- Purpose: hold three switches in the back of a walking robot.
- Datum: the robot's centre plane and the panel's mid-height, on the end faces of four 19 mm spacers.
- Fixing: M4 screws through the spacers into two posts, 116.75 mm left and right, 22.5 mm above and below.
- Stop button: 16 mm thread, 24 mm to the left. Its head stands 27 mm off the panel and must stay under the cover's face, which is 30.65 mm behind the datum.
- Start button: 12 mm thread, 14 mm to the right.
- Rocker switch: body 19 mm wide and 12.7 mm high, snapped in 38 mm to the right.
- The cover has a collar round the switches, 114 by 52 mm outside, that ends just short of the panel.
- Load: a 200 N slap on the stop button.
- Five a year, indoors.

The slap decides the section. With 233.5 mm between the posts, 200 N on the stop button bends the panel with about 11 N m. A flat strip of 1.9 mm sheet, 62 mm wide and weakened by the button's hole, would see some 400 MPa. 5052 yields near 190.

Thicker sheet would push the button outward, and the sheet and the gap under the cover's face share only 3.65 mm. So I keep the 1.9 mm sheet and bend both long edges backward into a channel 16 mm deep. The stress drops to about 44 MPa, and the button still ends 1.75 mm under the face.

The edges stand 62 mm apart inside, which leaves 5 mm above and below the cover's collar. The inside bend radius is 2 mm.

All holes are laser cut in the flat: 16.2 and 12.2 mm for the buttons, 19.2 by 12.9 mm for the rocker, and 4.5 mm for the M4 screws.

The model, in build123d:

```python
"""Switch panel. A channel across the rear posts; x points up."""

import math
from build123d import *

SHEET = 1.9
THICK = 3.04
BEND_R = 4
CLEAR = {2: 2.4, 3: 3.4, 4: 4.5, 5: 5.5}
SEAT_H = 11
FLANGE_Y = 136
POST = 12.7
POST_Y = FLANGE_Y - SEAT_H - SHEET - POST / 2
CROSS_SCREW_ZS = (972, 1075, 1120)
STOP_Y = 24
START_Y = -14
SWITCH_Y = -38
PANEL_Z = sum(CROSS_SCREW_ZS[1:]) / 2
PANEL_HALF = 31
PANEL_FLANGE = 16
PANEL_R = 2
SIDES = (-1, 1)  # lower, upper edge


def outline(corners, plane=Plane.XY):
    """A face from corners (u, v, radius)."""
    edges, ends = [], []
    for before, (u, v, r), after in zip(corners[-1:] + corners[:-1], corners, corners[1:] + corners[:1]):
        here = Vector(u, v)
        a, b = (Vector(*before[:2]) - here).normalized(), (Vector(*after[:2]) - here).normalized()
        half = math.acos(max(-1, a.dot(b))) / 2
        start, end = here + a * (r / math.tan(half)), here + b * (r / math.tan(half))
        ends.append((start, end))
        if r:
            edges.append(Edge.make_three_point_arc(start, here + (a + b).normalized() * (r / math.sin(half) - r), end))
    edges += [Edge.make_line(p[1], q[0]) for p, q in zip(ends, ends[1:] + ends[:1]) if (p[1] - q[0]).length > 1e-6]
    face = Face(Wire(edges))
    return (face if face.normal_at().Z > 0 else -face).moved(plane.location)


def oblong(u0, u1, v0, v1, r=0):
    return [(u0, v0, r), (u1, v0, r), (u1, v1, r), (u0, v1, r)]


def grid(us, vs):
    return [(u, v) for u in us for v in vs]


def discs(spots, diameter, plane=Plane.XY):
    return [Face(Wire.make_circle(diameter / 2)).moved(plane.location * Pos(u, v)) for u, v in spots]


def holes(spots, diameter, plane=Plane.XY, depth=None):
    """Holes along the plane's normal: through all, or to a depth under the plane."""
    extrude(discs(spots, diameter, plane), -depth if depth else 400, both=not depth, mode=Mode.SUBTRACT)


def through(*faces):
    extrude(list(faces), 400, both=True, mode=Mode.SUBTRACT)


def bend(x, v0, v1, t=THICK, r=BEND_R, angle=90):
    """The bend from a web on z = 0 up to a leg whose inner face would lie at x."""
    way = math.copysign(1, x)
    revolve(outline(oblong(v0, v1, 0, t), Plane.YZ.offset(x - way * r)), Axis((x - way * r, 0, t + r), (0, -way, 0)), angle)


PANEL_SCREWS = grid([z - PANEL_Z for z in CROSS_SCREW_ZS[1:]], (-POST_Y, POST_Y))

with BuildPart() as panel:
    flat, end = PANEL_HALF - PANEL_R, POST_Y + 5.5
    extrude(outline(oblong(-flat, flat, -end, end)), SHEET)
    for s in SIDES:
        bend(s * PANEL_HALF, -end, end, SHEET, PANEL_R)
        extrude(outline([(-end, SHEET + PANEL_R, 0), (end, SHEET + PANEL_R, 0), (end, PANEL_FLANGE, 5), (-end, PANEL_FLANGE, 5)], Plane.YZ.offset(s * PANEL_HALF)), s * SHEET)
    holes(PANEL_SCREWS, CLEAR[4])
    holes([(0, STOP_Y)], 16.2)
    holes([(0, START_Y)], 12.2)
    through(outline(oblong(-6.45, 6.45, SWITCH_Y - 9.6, SWITCH_Y + 9.6)))

result = panel.part
```
